Fingers and loose wires must be kept out of a small belt drive at the end of a positioning slide. Datum: x along the slide, y across, z up from its underside.

- It bolts against a wall at x 36 by one M2 thread at y 15, z 10.8, between the two belt runs. A side face of the same block stands at y 11.
- Belt: x 40 to 43, from a 10.9 mm circle at y 0, z 13.5 to a motor pulley at y 30.8, z 10.5, with a 9 mm flange reaching x 43.6.
- Motor plate on the wall: 16 mm round, with screw heads up to x 39.1, an ear 4.4 wide to a screw at y 38.8, z 17.4, and another ear and screw at y 20.7, z 11.5. The plate swings slightly when the belt is tensioned.
- Room: x to 49, y to 45, z 0.2 to 20.8.
- Removed for service; 600 a year.

I mill this cover from 6061 and anodise it black. It is a block hollowed from one side, so one clamping does nearly all the work, and 600 a year would not pay for a die.

The belt's room goes in to x 46, which leaves a 1 mm end wall and 2.4 mm beyond the motor pulley's flange. Near the wall a wider recess, 17.2 mm round and 3.4 mm deep, clears the motor plate and its screw heads through the swing. A notch opens the outer top corner at the plate's far screw.

One screw is quick to undo. It goes through a boss that stands between the belt's runs, with its head sunk 1 mm below the end face. The boss is cut flat underneath to clear the belt's teeth. The flat lies at z 9.2, and any bore that takes the head breaks through it: a 4.8 mm bore sunk to 1.2 mm from the wall would reach down to z 8.4 and open a slot 3.6 mm wide from the screw's hole onto the belt, where a loose wire could get in. So the head's seat lies out at x 44 and its bore is 4.2 mm. The 3.8 mm head of an M2 x 12 screw fills the opening to within 0.2 mm all round, 1 mm clear of the belt and with 4 mm of thread in the wall. The cover's edge lies 0.1 mm from the neighbouring block's side, which stops it turning about its single screw.

CAD program (CadQuery, mm):

```python
"""Belt cover."""

import math
import cadquery as cq

HEIGHT = 21
AXIS_Z = 13.5
BLOCK_BOTTOM, BLOCK_TOP = 0.3, 20.5  # only the base touches the bench
EDGE = 0.4
CORNER_R = 1
POCKET_R = 2.2
CLEAR = {1.6: 1.8, 2: 2.2, 2.5: 2.7, 3: 3.4}
BEARING_X = 33.7
BEARING_W = 2.5
SHOULDER_X = BEARING_X + 2 * BEARING_W
SHOULDER_T = 0.6
DRIVE_END, SPLIT_X, SPLIT_Y, WIDTH_Y = 47, 36, 11, 42
BELT_PITCH = 2
SCREW_TEETH = 16
MOTOR_TEETH = 12
BELT_TEETH = 45
SCREW_R, MOTOR_R = (teeth * BELT_PITCH / (2 * math.pi) for teeth in (SCREW_TEETH, MOTOR_TEETH))  # of the pitch circles
PULLEY_ROOM = (SHOULDER_X + SHOULDER_T, 46, -7.3, 19.6)
FREE_RUN = (BELT_TEETH - (SCREW_TEETH + MOTOR_TEETH) / 2) * BELT_PITCH / 2
BELT_SPAN, MOTOR_Z = FREE_RUN - (SCREW_R - MOTOR_R) ** 2 / (2 * FREE_RUN), 10.5
MOTOR_Y = round(math.sqrt(BELT_SPAN**2 - (AXIS_Z - MOTOR_Z) ** 2), 2)
PIVOT = (38.8, 17.4)
EAR_W = 4.4
PLATE_ROOM_D, PLATE_ROOM_X = 17.2, 39.4
BELT_SCREW, BELT_SCREW_SEAT = (15, 10.8), 44
BELT_SCREW_BORE = 4.2  # it breaks through the boss's flat beyond the belt, and the screw's head fills the opening
BELT_BOSS_D, BELT_BOSS_FLAT = 6.4, 9.2  # cut flat at this height to clear the belt's teeth
BELT_ROOM, BELT_ROOM_D = (26, 2.8, 19.3), 13  # y, z from and to
HEAD_NOTCH, SEAM = (38, 36.2, 15.1), 0.1  # x, y, z of the notch over the motor plate's pivot


def across(x):
    """The plane of y and z; its normal is +x."""
    return cq.Workplane("YZ", origin=(x, 0, 0))


def span(u0, u1, v0, v1, depth):
    """A rectangle by its edges, extruded from the split."""
    return across(SPLIT_X).center((u0 + u1) / 2, (v0 + v1) / 2).rect(u1 - u0, v1 - v0).extrude(depth)


def disc(at, d, depth):
    return across(SPLIT_X).center(*at).circle(d / 2).extrude(depth)


def slot(a, b, width, depth):
    du, dv = b[0] - a[0], b[1] - a[1]
    return (
        across(SPLIT_X)
        .center((a[0] + b[0]) / 2, (a[1] + b[1]) / 2)
        .slot2D(math.hypot(du, dv) + width, width, math.degrees(math.atan2(dv, du)))
        .extrude(depth)
    )


block = (
    cq.Workplane("XY", origin=(SPLIT_X, SPLIT_Y + SEAM, BLOCK_BOTTOM))
    .box(DRIVE_END - SPLIT_X, WIDTH_Y - SPLIT_Y - SEAM, BLOCK_TOP - BLOCK_BOTTOM, centered=False)
    .edges(">X and >Y")
    .fillet(CORNER_R)
    .faces("|Z")
    .edges(">X or >Y or %CIRCLE")
    .chamfer(EDGE)
)

belt_depth = PULLEY_ROOM[1] - SPLIT_X
boss = disc(BELT_SCREW, BELT_BOSS_D, belt_depth).union(  # stands between the belt's two runs
    span(0, BELT_SCREW[0], BELT_SCREW[1] - BELT_BOSS_D / 2, BELT_SCREW[1] + BELT_BOSS_D / 2, belt_depth)
)
belt_room = (
    span(0, *BELT_ROOM, belt_depth)
    .edges("|X")
    .fillet(POCKET_R)
    .union(slot((BELT_ROOM[0] - 4, MOTOR_Z), (MOTOR_Y, MOTOR_Z), BELT_ROOM_D, belt_depth))
    .cut(boss)
    .union(span(0, BELT_SCREW[0] + BELT_BOSS_D, BELT_ROOM[1], BELT_BOSS_FLAT, belt_depth))
)

# room for the motor's plate and the heads of its screws
plate_depth = PLATE_ROOM_X - SPLIT_X
plate_room = disc((MOTOR_Y, MOTOR_Z), PLATE_ROOM_D, plate_depth).union(
    slot((MOTOR_Y, MOTOR_Z), PIVOT, EAR_W + 0.4, plate_depth)
)

head_notch = (
    span(HEAD_NOTCH[1], WIDTH_Y + 5, HEAD_NOTCH[2], HEIGHT + 5, HEAD_NOTCH[0] - SPLIT_X)
    .edges("|X")
    .fillet(POCKET_R)
)

screw_hole = disc(BELT_SCREW, CLEAR[2], BELT_SCREW_SEAT - SPLIT_X)
screw_bore = (
    across(DRIVE_END).center(*BELT_SCREW).circle(BELT_SCREW_BORE / 2).extrude(BELT_SCREW_SEAT - DRIVE_END)
)

result = (
    block.cut(belt_room)
    .cut(plate_room)
    .cut(head_notch)
    .cut(screw_hole)
    .cut(screw_bore)
)
```
